A 2 g servo lies in an open cradle inside a toy aircraft and has to be held down from above. Datum: midway between two posts, at the level of their tops.

- The posts stand 10.2 mm either side along y. Each takes a 1.4 x 4 mm tapping screw with a 2.7 mm head, which needs at least 2.5 mm of thread.
- The servo's top is 16 mm long in y and lies 1.0 mm below the datum. A foam pad, squeezed by 0.5 mm, fills that gap.
- Pad and drop together push up with 5 N.
- A flat cable passes 2.5 mm to one side of the centreline.
- Free height above the posts is 4 mm.
- 100,000 a year.

The cable limits the width, so the strap is a slim bar 4.4 mm wide with round ends, moulded in ABS. At 1.1 mm thick it leaves 2.9 mm of each screw in its post.

Flat, that bar would be too soft. With 5 N in the middle of a 20.4 mm span it would bow about 0.8 mm, more than the pad's whole squeeze, and the servo would come loose. A rib along the top, 1.1 mm wide and reaching 2.6 mm above the underside, makes the section almost six times as stiff. The bow falls to about 0.15 mm.

The rib stops short of the screw heads and stays well below the 4 mm ceiling. The underside is plain, so the pad sticks to it and the mould parts there.

The model, in FreeCAD:

```python
"""Servo strap."""

import math
import FreeCAD as App
import Part
from FreeCAD import Vector

SMALL_CLEAR_D = 1.6
STRAP_T = 1.1
STRAP_SCREW_Y = 10.2


def lean(height, angle):
    return height * math.tan(math.radians(angle))


def post(x, y, z0, z1, d, draft=1.0):
    """A round boss or core pin: d across at z0, drafted toward z1."""
    height = abs(z1 - z0)
    return Part.makeCone(d / 2, d / 2 - lean(height, draft), height,
                         Vector(x, y, z0), Vector(0, 0, z1 - z0))


def block(x, y, z0, z1, size, draft=1.0):
    """A pad or pocket: size across at z0, drafted toward z1."""
    wires = []
    for z, inset in ((z0, 0), (z1, lean(abs(z1 - z0), draft))):
        dx, dy = size[0] / 2 - inset, size[1] / 2 - inset
        wires.append(Part.makePolygon([
            Vector(x - dx, y - dy, z),
            Vector(x + dx, y - dy, z),
            Vector(x + dx, y + dy, z),
            Vector(x - dx, y + dy, z),
            Vector(x - dx, y - dy, z),
        ]))
    return Part.makeLoft(wires, True, True)


# Drafted slot: a straight middle with a half cone at each end
r0 = 4.4 / 2
r1 = r0 - lean(STRAP_T, 2)
section = Part.makePolygon([
    Vector(-r0, -STRAP_SCREW_Y, 0),
    Vector(r0, -STRAP_SCREW_Y, 0),
    Vector(r1, -STRAP_SCREW_Y, STRAP_T),
    Vector(-r1, -STRAP_SCREW_Y, STRAP_T),
    Vector(-r0, -STRAP_SCREW_Y, 0),
])
middle = Part.Face(section).extrude(Vector(0, 2 * STRAP_SCREW_Y, 0))
end = Part.makeCone(r0, r1, STRAP_T, Vector(0, STRAP_SCREW_Y, 0), Vector(0, 0, 1), 180)
other_end = end.rotated(Vector(0, 0, 0), Vector(0, 0, 1), 180)
strap = middle.multiFuse([end, other_end]).removeSplitter()

strap = strap.fuse(block(0, 0, 1, 2.6, (1.1, 2 * STRAP_SCREW_Y - 4.5), 2)).removeSplitter()
for way in (1, -1):
    strap = strap.cut(post(0, way * STRAP_SCREW_Y, 1.5, -0.5, SMALL_CLEAR_D + 0.1, 2))

result = strap
Part.show(result)
```
